A hose spigot on a pool cleaner has to turn freely, always wet and never greased; design its bearing. Zero is the bearing's inner end, and distances run outward toward the hose.

The polycarbonate spigot's journal is 37.0 mm across at zero and grows to 37.5 mm at 25 mm; a bead starts to swell at 30 mm. The bearing goes on over the slim inner end, and a flange of 21.8 mm radius is then fixed to the spigot just behind it. Outside, a cap holds the bearing: its shoulder is 2.6 mm from zero, and its bore beyond tapers from 42.6 to 42.2 mm and ends at 21 mm. The cavity inside the shoulder has a radius of 22.5 mm.

The hose is pulled with 150 N, and pushed sideways with 100 N at 69 mm from zero. Chlorinated water carries fine sand. 30,000 a year.

Acetal runs on wet polycarbonate without grease and hardly swells, so the bush is moulded from it in one closed piece. It needs no split, since it slides on before the spigot's flange is fixed. Its life in chlorine is to be tested.

The bore follows the journal's taper with 0.2 mm a side, room for a water film and fine sand. One half of the mould forms both bore and outside, so they run true to each other.

The bush is 25 mm long, to take the side load on a long base. With 10 mm of the journal bearing at each end, the forces act 5 and 20 mm from zero, and the outer one is about 100 x (69 - 5) / (20 - 5) = 427 N. On 10 mm of the 37.4 mm journal, that is 1.1 MPa.

A flange 2.5 mm thick and 22.1 mm in radius bears on the cap's shoulder and takes the pull: 150 N on about 109 mm² is 1.4 MPa. The body beyond it fits the cap's bore with about 0.1 mm a side, and stands some 4 mm out of it.

The model, in CadQuery:

```python
"""Swivel bush."""

import math
import cadquery as cq

draft = 0.6
play, loose = 0.15, 0.2  # a side: where pieces sit, and where they run or several fits meet
barrel_outline = (351, 33, 155)
upper_ring = (barrel_outline, 386, 407, 3.5, 23.3, 21.1)
thrust_s = 376
washer_thick = 2
swivel_r = 22.1
spigot_flange = 7.5
spigot_s = thrust_s + washer_thick + 0.1
journal_r = 18.5
bush_s, bush_long, bush_flange = spigot_s + spigot_flange + 0.3, 25, 2.5  # it starts 0.3 mm outward of the spigot's flange


def slope(degrees):
    return math.tan(math.radians(degrees))


def turned(points):
    """The solid of revolution about z of an outline in (r, z)."""
    return cq.Workplane("YZ").polyline(points).close().revolve(360, (0, 0), (0, 1))


def journal_at(z):
    """Radius of the spigot's journal, which has draft."""
    return journal_r + (z - spigot_flange) * slope(draft)


def make_swivel_bush():
    nose, bore = upper_ring[5] - play, [journal_at(bush_s - spigot_s + z) + loose for z in (0, bush_long)]
    outer = [
        (swivel_r, 0),
        (swivel_r, bush_flange),
        (nose + (bush_long - bush_flange) * slope(draft), bush_flange),
        (nose, bush_long - 0.8),
        (nose - 0.7, bush_long),
    ]
    return turned([(bore[0], 0), *outer, (bore[1] + 0.3, bush_long), (bore[1], bush_long - 0.3)])


result = make_swivel_bush()
```
